A therapist holds this small box in one hand to set a child's exoskeleton and to stop it. Design the body under its 2 mm lid panel. From the panel's centre, a stop button sits 13 mm to the left: its body is 16 mm thick, its terminals reach 20 mm below the panel's underside, and its nut is 19 mm across flats. A force knob sits 15 mm to the right, 11 mm deep below the panel and 9.5 mm square.

A round 4 mm lead leaves at the right-hand end and gets pulled in use. The panel must come off for repairs. Keep the outside within 75 x 40 x 30 mm so that it suits one hand. It will be dropped now and then, and we make 30 a year.

The stop button sets the depth. Its terminals need 20 mm, and I leave 3.4 mm below them for the wires. With a 1.6 mm floor the body is 25 mm high. In plan it is 64 × 34 mm, which leaves 30.8 mm inside across the button's nut, 22 mm over its corners.

PA12 powder printing suits 30 boxes and takes knocks well. The upright corners are rounded to 4 mm and the bottom edge to 1.2 mm for the hand.

Four pillars, 5 mm thick, grow out of the corners and clear the nut. Each has a 1.7 mm hole, 5.5 mm deep, for a 2.2 mm tapping screw through the panel. The lead leaves through a 6.5 mm hole, 7 mm above the underside, sized for a rubber grommet. The grommet keeps the lead from chafing, but its 1 mm lips are too soft to take the pull off the wires, and torn wires that touch could bypass the stop button. A cable tie round the lead alone would bear on the same soft grommet, and could push it out of the wall. So a saddle, 7 × 4 mm, stands on the floor under the lead, 3 mm inside the wall. A 2.5 mm cable tie goes through its 3 × 1.8 mm slot and holds the lead down on it. The tie is drawn tight before the panel goes on, with some slack in the wires behind it. I ask the lead's designer for 10 mm of jacket inside the wall, so that the tie grips the jacket and not the wires.

CAD program (build123d, mm):

```python
"""Control box. Origin in the middle of its underside, z up: the panel's underside lies at z = 25, and the lead leaves toward +x."""

import math
from build123d import *

LEAD = 0.3  # lead-in of the screw holes
BOX = (64, 34, 25)
BOX_WALL = 1.6
BOX_R = 4
PANEL_SCREWS = [(x, y) for x in (-28.5, 28.5) for y in (-13.5, 13.5)]
LEAD_D = 4
LEAD_Z = 7
TIE_X = 24  # middle of the saddle to which the lead is tied
TIE_SLOT = (3, 1.8)  # width and height, for a 2.5 mm cable tie
ADD = Mode.ADD
CUT = Mode.SUBTRACT
HERE = Location()
FAR = 60


def about(width, middle=0):
    return middle - width / 2, middle + width / 2


def barrel(d, z, mode=ADD, place=HERE):
    """A cylinder between two heights."""
    with Locations(place * Pos(0, 0, sum(z) / 2)):
        Cylinder(d / 2, abs(z[1] - z[0]), mode=mode)


def spun(profile, mode=ADD, place=HERE):
    """A body of revolution from corners (diameter, z)."""
    with BuildSketch(Plane(place * Plane.XZ.location)) as section:
        Polygon(*[(d / 2, z) for d, z in profile], align=None)
    revolve(section.sketch, Axis(place.position, Plane(place).z_dir), mode=mode)


def seat(d, z, place=HERE, lead=LEAD):
    """A bore from its mouth at z[0] to z[1], with a lead-in."""
    spun([(0, z[0]), (d + 2 * lead, z[0]), (d, z[0] + math.copysign(lead, z[1] - z[0])), (d, z[1]), (0, z[1])], CUT, place)


def slab(size, z, radius, mode=ADD, place=HERE):
    """A rectangle with round corners, extruded between two heights."""
    with BuildSketch(Plane(place).offset(z[0])) as section:
        RectangleRounded(*size, radius)
    extrude(section.sketch, z[1] - z[0], mode=mode)


ALONG_X = Rot(0, 90, 0)
PILOT_D = 1.7
LEAD_PLACE = Pos((BOX[0] - BOX_WALL) / 2, 0, LEAD_Z) * ALONG_X

with BuildPart() as box:
    slab(BOX[:2], (0, BOX[2]), BOX_R)
    fillet(box.edges().group_by(Axis.Z)[0], 1.2)
    slab((BOX[0] - 2 * BOX_WALL, BOX[1] - 2 * BOX_WALL), (BOX_WALL, FAR), BOX_R - BOX_WALL, CUT)
    for x, y in PANEL_SCREWS:
        barrel(5, (BOX_WALL, BOX[2]), ADD, Pos(x, y))
        seat(PILOT_D, (BOX[2], BOX[2] - 5.5), Pos(x, y))
    barrel(LEAD_D + 2.5, about(4), CUT, LEAD_PLACE)
    slab((TIE_SLOT[0] + 4, LEAD_D), (BOX_WALL, LEAD_Z - LEAD_D / 2), 0.5, ADD, Pos(TIE_X, 0))  # the lead lies on this saddle
    slab((TIE_SLOT[0], 2 * LEAD_D), (BOX_WALL, BOX_WALL + TIE_SLOT[1]), 0.5, CUT, Pos(TIE_X, 0))  # the tie goes through here, and takes the lead's pull

result = box.part
```
